This upright side member of a running robot's trunk ties the waist deck to the shoulder joint; 200 are needed a year, and one shape should serve left and right. With x forward and z up from the waist joint, its inner face meets the deck's edge (M5 at x 0, ±14, ±28 and 5 mm pins standing out 6 mm at x ±39, all at z 48.8), two shelves (M3 at x −42 and −80, z 87.2 and 245.2), a bulkhead (M2.5 at x −21.6, z 100, 164, 228 and 292) and a roof (M3 at x −44, −35, 11 and 20, z 417.2). Outside it carries a shoulder socket at x −12, z 370 (69.8 mm spigot, four M5 on 82 mm) and covers on M3 at x 22 and −42, z 306; x 10 and −36, z 150; x ±17, z 61 and 76, and it takes half of the trunk's 250 N m pitching moment.

Everything meets this piece on one of two parallel faces, so a flat plate does the job. It is laser-cut from 6.35 mm 6061, and the small holes and the slot are made on the mill.

The moment goes through the two pins. They stand 78 mm apart, so each takes 125 N m / 0.078 m = 1.6 kN, about 53 MPa over 5 x 6 mm of plate. One pin has a round hole of 5.03 mm. The other has a slot 2 mm longer in x, which forgives the pitch but still carries the vertical force. The M5 screws then only clamp.

Five windows with 10 mm corners take out weight. The strips between them follow the bulkhead, the shelves and the cover screws at z 150. The outline narrows toward the roof.

No hole is countersunk, so the same plate fits either side without being turned over. The cover and socket threads run right through the plate.

CAD program (CadQuery, mm):

```python
"""Torso side."""

import math
import cadquery as cq

SHOULDER = (-12, 200, 370)  # from the waist


def side_view(y):
    """The workplane at y with x to the right and z up; a negative extrusion goes toward +y."""
    return cq.Workplane("XZ", origin=(0, y, 0))


def belt(plane, *wheels):
    """The outline of a belt laid anticlockwise round circles (x, y, r)."""
    spans = []
    for (x0, y0, r0), (x1, y1, r1) in zip(wheels, wheels[1:] + wheels[:1]):
        lean = (r1 - r0) / math.hypot(x1 - x0, y1 - y0)
        heading = math.atan2(y1 - y0, x1 - x0) - math.asin(lean)
        s, c = math.sin(heading), math.cos(heading)
        spans.append(((x0 + r0 * s, y0 - r0 * c), (x1 + r1 * s, y1 - r1 * c)))
    outline = plane.moveTo(*spans[0][0])
    for (_, end), (following, _) in zip(spans, spans[1:] + spans[:1]):
        outline = outline.lineTo(*end).tangentArcPoint(following, relative=False)
    return outline.close()


CLEARANCE = {2.5: 2.7, 3: 3.2, 5: 5.3}  # ISO 273 fine

DOWEL_SLOT = 1
DECK_T, PLATE, THIN_PLATE = 9.53, 6.35, 4.76
FRAME_Y = 85  # inside of the side plates
DECK_Z, SHELF_Z, ROOF_Z = 44, (84, 242), 414  # undersides
BULKHEAD_X = -24
SOCKET_BORE, SOCKET_BOLT_CIRCLE = 70, 82

# screw size and (x, z) places
FRAME_SCREWS = {
    "deck": (5, [(x, DECK_Z + DECK_T / 2) for x in (-28, -14, 0, 14, 28)]),
    "shelves": (3, [(x, z + PLATE / 2) for z in SHELF_Z for x in (-80, -42)]),
    "roof": (3, [(x, ROOF_Z + PLATE / 2) for x in (-44, -35, 11, 20)]),
    "bulkhead": (2.5, [(BULKHEAD_X + THIN_PLATE / 2, z) for z in (100, 164, 228, 292)]),
}
DECK_SLIP_FIT = 5.03
DECK_DOWELS = [(x, DECK_Z + DECK_T / 2) for x in (-39, 39)]  # the second stands in a slot
ARMHOLE_SCREWS = [(22, 306), (-42, 306)]
FLANK_SCREWS = [(10, 150), (-36, 150)]
BELLY_SCREWS = [(x, z) for x in (-17, 17) for z in (61, 76)]

side = belt(
    side_view(FRAME_Y),
    (-42, 47, 6), (42, 47, 6), (30, 310, 12), (26, 402, 6), (21, 418, 5),
    (-45, 418, 5), (-52, 400, 6), (-80, 250, 10), (-82, 88, 8),
).extrude(-PLATE)

# windows
for (x0, x1), heights in (
    ((-75, -34), ((102, 139), (161, 230))),
    ((-64, -34), ((260, 292),)),
    ((-11, 26), ((90, 134), (166, 290))),
):
    for z0, z1 in heights:
        window = (
            side_view(FRAME_Y)
            .center((x0 + x1) / 2, (z0 + z1) / 2)
            .rect(x1 - x0, z1 - z0)
            .extrude(-PLATE)
            .edges("|Y")
            .fillet(10)
        )
        side = side.cut(window)

# deck dowels
side = (
    side.pushPoints(DECK_DOWELS[:1])
    .hole(DECK_SLIP_FIT)
    .pushPoints(DECK_DOWELS[1:])
    .slot2D(2 * DOWEL_SLOT + DECK_SLIP_FIT, DECK_SLIP_FIT)
    .cutBlind(-PLATE)
)

# clearance holes for the frame, tapped M3 holes for the covers
for d, places in FRAME_SCREWS.values():
    side = side.pushPoints(places).hole(CLEARANCE[d])
side = side.pushPoints(ARMHOLE_SCREWS + FLANK_SCREWS + BELLY_SCREWS).hole(3)

# shoulder socket with its tapped M5 bolt circle
side = (
    side.pushPoints([(SHOULDER[0], SHOULDER[2])])
    .hole(SOCKET_BORE)
    .pushPoints([
        (
            SHOULDER[0] + SOCKET_BOLT_CIRCLE / 2 * math.cos(math.radians(a)),
            SHOULDER[2] + SOCKET_BOLT_CIRCLE / 2 * math.sin(math.radians(a)),
        )
        for a in (45, 135, 225, 315)
    ])
    .hole(5)
)

result = side
```
